Outer box of a 2U rack enclosure whose fibre drawer slides forward. Datum: front edge, mid-width, underside; y runs back, z up.
- Ears: six M4 screws a side, at y 10.5, 42.5, 74.5 and z 10, 78.
- Slides: seats 427.6 mm apart, z 32; M3 screws at y 20, 66, 209, 275, heads flush outside.
- Cover, fitted from behind: underside z 86.8; three lugs 12 x 1.2 at x 0, ±140, z 76.5; side skirts from x ±212.2 to ±213.4, down to z 63, which slide in past the rear wall's ends; rear skirt's inside y 296.8; a dimple each side at y 46, z 68, 2.6 across its tip.
- Rear: grommets for 25 mm holes at x ±130, ±175, z 44; two tie plates, each on two M3 posts 66 apart about x ±55, z 44; an M4 earth terminal.
- Drawer panel: reaches x ±201.5 and down to z 1.5, as far back as y 17.
- Load: 250 N sideways on the open drawer, at y −197, z 32.
- Dry room; 24,000 a year.

Floor, sides and rear wall come from one blank of 1.2 mm DC01, pierced and blanked in a die at this volume, then given six brake bends and a powder coat.

The sideways load would rack an open corner, so a tab of each side turns in against the inside of the rear wall and takes an M3 screw. Plain 1.2 mm sheet holds little more than two turns of M3 thread; a drawn collar adds 1.1 mm. The rear wall is 420 mm wide at its bends and widens to 427 between z 7 and 43 to close the corners.

Its top turns forward as a 12 mm ledge under the cover. The lug slots are 16 x 3, which leaves 0.9 mm above and below each lug for powder and scatter. A 4.2 mm hole in each side takes the dimple.

The ears' holes are 5.4 mm for clinch nuts, and the rail screws are countersunk. A floor notch 406 wide and 18 deep clears the drawer's panel.

CAD program (CadQuery, mm):

```python
"""Shell."""

import cadquery as cq

BOTH = (-1, 1)
WIDTH, DEPTH, HEIGHT = 430, 298, 88
SIDE, MID = WIDTH / 2, HEIGHT / 2
SHEET, BEND_R = 1.2, 1.2
NOTCH_D = 18
FLOOR_NOTCH_W = 406  # clears the panel's cheeks
SKIRT_GAP = 0.4
REAR_Y = DEPTH - SHEET - SKIRT_GAP
REAR_W, RELIEF_Y, LEDGE = 420, 293, 12  # the rear wall's bends, and its ledge under the cover
REAR_FULL_W, REAR_FULL_Z = 427, (7, 43)  # the wall closes the corners
CORNER_ZS, CORNER_END, CORNER_RELIEF = (45, 61), 198, (1.5, 3)  # a tab of each side is screwed to the rear wall
CORNER_Y, CORNER_SCREW = REAR_Y - SHEET - 0.1, (204, 54)
ENTRY_D, ENTRY_XS = 25, (-175, -130, 130, 175)  # trunk entries
EARTH = (110, 68)  # M4 stud; the powder is masked here, and under the ears and slides
LUG_XS = (-140, 0, 140)
LUG_Z = 76.5
LUG_SLOT = (16, 3)  # with room for the powder on lug, slot, ledge and cover
DIMPLE_HOLE = 4.2
DIMPLE_Y = 46
DIMPLE_Z = 68
M3_CLINCH = 4.2
M4_CLINCH = 5.4
COLLAR_H = 1.1  # drawn and tapped collars
M3_SINK = (5.4, 4)
EAR_SCREWS = [(y, MID + z) for y in (10.5, 42.5, 74.5) for z in (-34, 34)]
ACCESS_Y = 66
SLIDE_Z, RAIL_SCREW_YS = 32, (20, ACCESS_Y, 209, 275)
ANCHOR_X = 55
POST_PITCH = 66
POSTS = [(s * ANCHOR_X + e * POST_PITCH / 2, MID) for s in BOTH for e in BOTH]


def block(xs, ys, zs):
    """A box between two x, two y and two z."""
    centre = tuple(sum(ends) / 2 for ends in (xs, ys, zs))
    return cq.Workplane("XY", origin=centre).box(*(abs(b - a) for a, b in (xs, ys, zs)))


def across(y):
    """The plane at y, with x to the right and z up; its normal points to the front."""
    return cq.Workplane("XZ", origin=(0, y, 0))


# Floor and sides
inside = (
    block((SHEET - SIDE, SIDE - SHEET), (0, DEPTH), (SHEET, HEIGHT))
    .edges("|Y and <Z")
    .fillet(BEND_R)
)
shell = (
    block((-SIDE, SIDE), (0, DEPTH), (0, HEIGHT))
    .edges("|Y and <Z")
    .fillet(BEND_R + SHEET)
    .cut(inside)
)
flat = SIDE - SHEET - BEND_R
shell = shell.cut(block((-FLOOR_NOTCH_W / 2, FLOOR_NOTCH_W / 2), (0, NOTCH_D), (0, SHEET)))
shell = shell.cut(block((-flat, flat), (RELIEF_Y, DEPTH), (0, SHEET)))

# Rear wall
top = HEIGHT - SHEET
rear = (
    cq.Workplane("YZ", origin=(-REAR_W / 2, 0, 0))
    .polyline([
        (RELIEF_Y, 0),
        (REAR_Y, 0),
        (REAR_Y, top),
        (REAR_Y - LEDGE, top),
        (REAR_Y - LEDGE, top - SHEET),
        (REAR_Y - SHEET, top - SHEET),
        (REAR_Y - SHEET, SHEET),
        (RELIEF_Y, SHEET),
    ])
    .close()
    .extrude(REAR_W)
)
rear = rear.edges("|X").edges(">>Y[-2]").fillet(BEND_R)
rear = rear.faces(">Y").edges("|X").fillet(BEND_R + SHEET)
shell = shell.union(rear)
shell = shell.union(block((-REAR_FULL_W / 2, REAR_FULL_W / 2), (REAR_Y - SHEET, REAR_Y), REAR_FULL_Z))
shell = shell.cut(
    across(REAR_Y)
    .pushPoints([(x, MID) for x in ENTRY_XS])
    .circle(ENTRY_D / 2)
    .pushPoints([(x, LUG_Z) for x in LUG_XS])
    .slot2D(*LUG_SLOT)
    .pushPoints(POSTS)
    .circle(M3_CLINCH / 2)
    .pushPoints([EARTH])
    .circle(4 / 2)
    .extrude(SHEET)
)

# Corner tabs
(low, high), root = CORNER_ZS, CORNER_Y - CORNER_RELIEF[1]
middle = (low + high) / 2
for s in BOTH:
    shell = shell.cut(
        block((s * flat, s * SIDE), (root, DEPTH), (low - CORNER_RELIEF[0], high + CORNER_RELIEF[0]))
    )
    tab = (
        cq.Workplane("XY", origin=(0, 0, low))
        .polyline([
            (s * SIDE, root),
            (s * SIDE, CORNER_Y),
            (s * CORNER_END, CORNER_Y),
            (s * CORNER_END, CORNER_Y - SHEET),
            (s * (SIDE - SHEET), CORNER_Y - SHEET),
            (s * (SIDE - SHEET), root),
        ])
        .close()
        .extrude(high - low)
        .edges(cq.selectors.NearestToPointSelector((s * (SIDE - SHEET), CORNER_Y - SHEET, middle)))
        .fillet(BEND_R)
        .edges(cq.selectors.NearestToPointSelector((s * SIDE, CORNER_Y, middle)))
        .fillet(BEND_R + SHEET)
    )
    shell = shell.union(tab)

corner_screws = [(s * CORNER_SCREW[0], CORNER_SCREW[1]) for s in BOTH]
shell = shell.union(
    across(CORNER_Y - SHEET).pushPoints(corner_screws).circle((3 + SHEET) / 2).extrude(COLLAR_H)
)
shell = shell.cut(
    across(CORNER_Y).pushPoints(corner_screws).circle(3 / 2).extrude(SHEET + COLLAR_H)
)
shell = (
    shell.copyWorkplane(cq.Workplane("ZX", origin=(0, REAR_Y, 0)))
    .pushPoints([(z, x) for x, z in corner_screws])
    .cskHole(M3_SINK[1], M3_SINK[0], 90, SHEET)
)

# Side walls: holes for the cover and the ears' nuts, countersinks for the rails
shell = shell.cut(
    cq.Workplane("YZ", origin=(-SIDE, 0, 0))
    .pushPoints([(DIMPLE_Y, DIMPLE_Z)])
    .circle(DIMPLE_HOLE / 2)
    .pushPoints(EAR_SCREWS)
    .circle(M4_CLINCH / 2)
    .extrude(WIDTH)
)
for s in BOTH:
    side = cq.Plane(origin=(s * SIDE, 0, SLIDE_Z), xDir=(0, 1, 0), normal=(s, 0, 0))
    shell = (
        shell.copyWorkplane(cq.Workplane(side))
        .pushPoints([(y, 0) for y in RAIL_SCREW_YS])
        .cskHole(M3_SINK[1], M3_SINK[0], 90, SHEET)
    )

result = shell
```
